Pupils can put their fingers through the open cab of our rover, and a lithium cell lies right below. It needs a lid that also holds it down.

Take the cell's middle as the datum, x along the rover and y across. The bay is 25.8 mm long in x, with walls 1.6 mm thick, and its rim is flat but for a 0.4 mm bevel along the inner edge and a notch in the wall at +x. The cell's leads pass through this notch, which is 4 mm wide, 4 mm deep and centred on y 19.4. The hull's side walls stand at y ±24.5. A round post, 8 mm across, rises past the rim at (−18, 0). Two bosses level with the rim, 5.4 mm across, at (15.6, 10) and (−15.6, −10), take 2.2 mm tapping screws. A foam pad, 8 × 30 × 2 mm, will be glued under the lid, and the gap over the cell is 1.4 mm, so expect a light upward push. The lid comes off only for repairs. Yearly need: 20.

This is a flat lid with a light load, so a plain plate will do. I print it flat in PETG, 1.6 mm thick.

It is 27.4 mm long in x, which laps the bay's walls by 0.8 mm on each side: 0.4 over the bevel and 0.4 on the flat of the rim. A wider lap would meet the post: its near side is at 14.0 mm, and the lid ends at 13.7. Across the hull it is 48.4 mm, 0.3 short of the wall at each side, so it drops in freely and leaves no gap for a finger. The corners have a 2 mm radius.

Two round ears, 5.4 mm across, cover the bosses and have 2.4 mm holes for the screws. The bosses lie diagonally, so two screws hold both long edges down against the foam, which is squeezed by 0.6 mm.

The model, in build123d:

```python
"""Cell cover. Shuts the cell in its bay, under the open cab"""

from build123d import *

END_PLAY = 0.3
HULL_W = 53
WALL = 2
COVER_T, COVER_LAP = 1.6, 0.8  # thickness, and lap over the bay's walls
CELL_W = 25
CELL_PLAY = 0.8
COVER_SCREW_Y = 10
BOARD_R = 2
BOARD_HOLE_D = 2.4
STANDOFF_D = 5.4
BAY_W = CELL_W + CELL_PLAY
COVER_HOLES = [(k * (BAY_W + STANDOFF_D) / 2, k * COVER_SCREW_Y) for k in (-1, 1)]  # from the cell's middle

with BuildPart() as cover:
    with BuildSketch():
        RectangleRounded(BAY_W + 2 * COVER_LAP, HULL_W - 2 * (WALL + END_PLAY), BOARD_R)
        with Locations(*COVER_HOLES):
            Circle(STANDOFF_D / 2)
            Circle(BOARD_HOLE_D / 2, mode=Mode.SUBTRACT)
    extrude(amount=COVER_T)

result = cover.part
```
